When a robot picks up a tool, compressed air or vacuum has to cross the joint. This nipple is the male side of one air coupling.

- It stands in an aluminium body, whose face is z = 0: an 8 H7 hole 4.8 mm deep, with a 6 mm passage below.
- It enters a socket in the other half. The socket's face is at z 0.2 and its floor at z 3.4. The mouth is 10.7 mm wide.
- In the socket lies a greased nitrile O-ring, 7.8 × 1.9 mm, in an 11.6 mm groove, with its cord centred at z 2.45.
- It should squeeze the ring by about a tenth and slide in without cutting it.
- −0.6 to 6 bar; 5 to 80 °C; condensate possible.
- Keep the 6 mm passage open.
- 2,000 a year.

Condensate and a sliding rubber seal ask for a smooth, rustproof surface, and the shape is round throughout, so the nipple is turned from stainless 303.

The head is a cone, so the ring is squeezed only over the last part of the stroke. It narrows from 9.3 mm to 7.8 mm at the tip, 3 mm above the face. At the ring the gap left for the 1.9 mm cord is about 1.7 mm, an 11% squeeze. The tip's outer edge is rounded by 0.3 mm to spare the rubber, and it stays 0.4 mm off the socket's floor.

The shank is 8.05 mm across and 4 mm long, pressed into the 8 mm hole with sealant. A slim taper at its end starts it straight. The head's shoulder stops on the body's face before the shank reaches the bottom of the hole. A 6 mm bore runs through and leaves a 1 mm wall in the shank.

The model, in build123d:

```python
"""Large nipple."""

from build123d import *

LEAD = 0.3  # radius on the tip's outer edge
PRESS_LEAD = (0.2, 0.75)  # lead-in of pressed pieces: a side, length
LARGE_AIR = dict(x=6.25, y=-22.25, bore=6, tip=7.8, ring=7.8)
NIPPLE_H, NIPPLE_CONE_H, NIPPLE_FLARE = 3, 2.4, 0.75
NIPPLE_WALL = 1
NIPPLE_SHANK_L = 4
NIPPLE_PRESS = 0.05


def turned(profile):
    """A solid of revolution about Z through (radius, z) points."""
    with BuildPart(mode=Mode.PRIVATE) as solid:
        with BuildSketch(Plane.XZ):
            with BuildLine():
                Polyline(*profile, close=True)
            make_face()
        revolve(axis=Axis.Z)
    return solid.part


def nipple_seat_d(air):
    return air["bore"] + 2 * NIPPLE_WALL


def nipple_profile(air):
    """(radius, z) from the shank's end to the tip; z = 0 on the body's face."""
    shank, tip = (nipple_seat_d(air) + NIPPLE_PRESS) / 2, air["tip"] / 2
    return [
        (shank - PRESS_LEAD[0], -NIPPLE_SHANK_L), (shank, PRESS_LEAD[1] - NIPPLE_SHANK_L), (shank, 0),
        (tip + NIPPLE_FLARE, 0), (tip + NIPPLE_FLARE, NIPPLE_H - NIPPLE_CONE_H), (tip, NIPPLE_H)]


air = LARGE_AIR

with BuildPart() as part:
    add(turned([(air["bore"] / 2, -NIPPLE_SHANK_L), *nipple_profile(air), (air["bore"] / 2, NIPPLE_H)]))
    fillet(part.edges().filter_by(GeomType.CIRCLE).group_by(Axis.Z)[-1].sort_by(SortBy.RADIUS)[-1], LEAD)

result = part.part
```
